This plate closes the top of a robot's column frame and carries the turning head's bearing unit and motor. Datum: the head's pan axis; x sideways, y rearward.

- Below: two column channels, M6-tapped at (±49, ±24).
- Below: a bearing housing with a 72 mm flange and six 4.5 mm holes at radius 31, at ±30°, ±90° and ±150° from x. Its upper bearing, 37 mm outside, ends flush with the flange and needs holding down. A 28.6 mm pulley nose passes through.
- Above: a stop block, tapped M4 at the two ±150° places.
- Below: a motor on a sliding plate, centred at y 64.7, ±2 mm of belt adjustment, M4 screws at (±26, 53.7 and 75.7). Its 23 mm pulley and a ring of screw heads, 34 mm across, stand up through this part.
- Above: a cover, screwed from below at (±67.4, 56.6).
- A button's lead in a 16 mm grommet at (48, 64).

Radius 97 at most. Side push on the head: 13.5 N·m. 1,500 a year.

All the neighbours meet two parallel faces, so this is a laser-cut disc of 6061-T6, 190 mm across and 4.76 mm thick, 2 mm inside the radius limit.

The centre hole is 34.5 mm. It passes the 28.6 mm pulley nose but overlaps the bearing's 37 mm outer ring by 1.25 mm all round, so the plate itself keeps the bearing in its housing.

The plate has M4 threads, nearly seven turns deep, for the parts that hang under it: four for the housing and four for the motor's plate. The two at ±150° are 4.5 mm holes instead, because their screws run on into the stop block. The side push puts about 2 × 13.5 / (6 × 0.031) = 145 N on the worst of the six.

The motor's slot is 36 mm wide and 40 mm long. That clears the ring of screw heads through the whole adjustment, and lets the motor leave downward with its pulley on.

CAD program (build123d, mm):

```python
"""Top plate."""

from math import cos, radians, sin
from build123d import *

THICK_PLATE = 4.76
CLEAR = {3: 3.4, 4: 4.5, 5: 5.5, 6: 6.6}
SIDES = (1, -1)


def corners(x, y, centre=(0, 0)):
    return [(centre[0] + i * x, centre[1] + j * y) for i in SIDES for j in SIDES]


def bearing(radius, angle):
    """A place in plan, so many degrees from the front toward the left side."""
    return radius * sin(radians(angle)), -radius * cos(radians(angle))


def polar(radius, angle):
    return radius * cos(radians(angle)), radius * sin(radians(angle))


STOP_WAY = (48, 64)
STOP_WAY_D = 16
CAP_SCREWS, CAP_FEET = ([bearing(88, s * a) for s in SIDES] for a in (130, 50))
UPRIGHT_X = 60
UPRIGHT_DEPTH = 60
UPRIGHT_W = 22
UPRIGHT_FLANGE = 12
TOP_PLATE_R = 95
FLANGE_X, FLANGE_Y = UPRIGHT_X - UPRIGHT_W / 2, (UPRIGHT_DEPTH - UPRIGHT_FLANGE) / 2
UPRIGHT_ENDS = corners(FLANGE_X, FLANGE_Y)
LIP_BORE = 34.5
HOUSING_SCREWS, PAN_STOP_SCREWS = ([polar(31, s * a) for s in SIDES for a in angles] for angles in ((30, 90), (150,)))
MOTOR_Y = 64.7
MOTOR_PLATE_SCREWS = corners(26, 11)
MOTOR_TRAVEL = 4
MOTOR_WAY = 36


def holes(*groups):
    """Round holes in the open sketch: (diameter, places), ..."""
    for d, places in groups:
        with Locations(*places):
            Circle(d / 2, mode=Mode.SUBTRACT)


def shifted(places, by):
    return [(x + by[0], y + by[1]) for x, y in places]


with BuildPart() as part:
    with BuildSketch():
        Circle(TOP_PLATE_R)
        holes((LIP_BORE, [(0, 0)]), (4, HOUSING_SCREWS + shifted(MOTOR_PLATE_SCREWS, (0, MOTOR_Y))), (CLEAR[6], UPRIGHT_ENDS), (CLEAR[4], CAP_SCREWS + PAN_STOP_SCREWS), (STOP_WAY_D, [STOP_WAY]))
        with Locations((0, MOTOR_Y)):  # the motor leaves downward with its pulley
            SlotCenterToCenter(MOTOR_TRAVEL, MOTOR_WAY, rotation=90, mode=Mode.SUBTRACT)
    extrude(amount=THICK_PLATE)

result = part.part
```
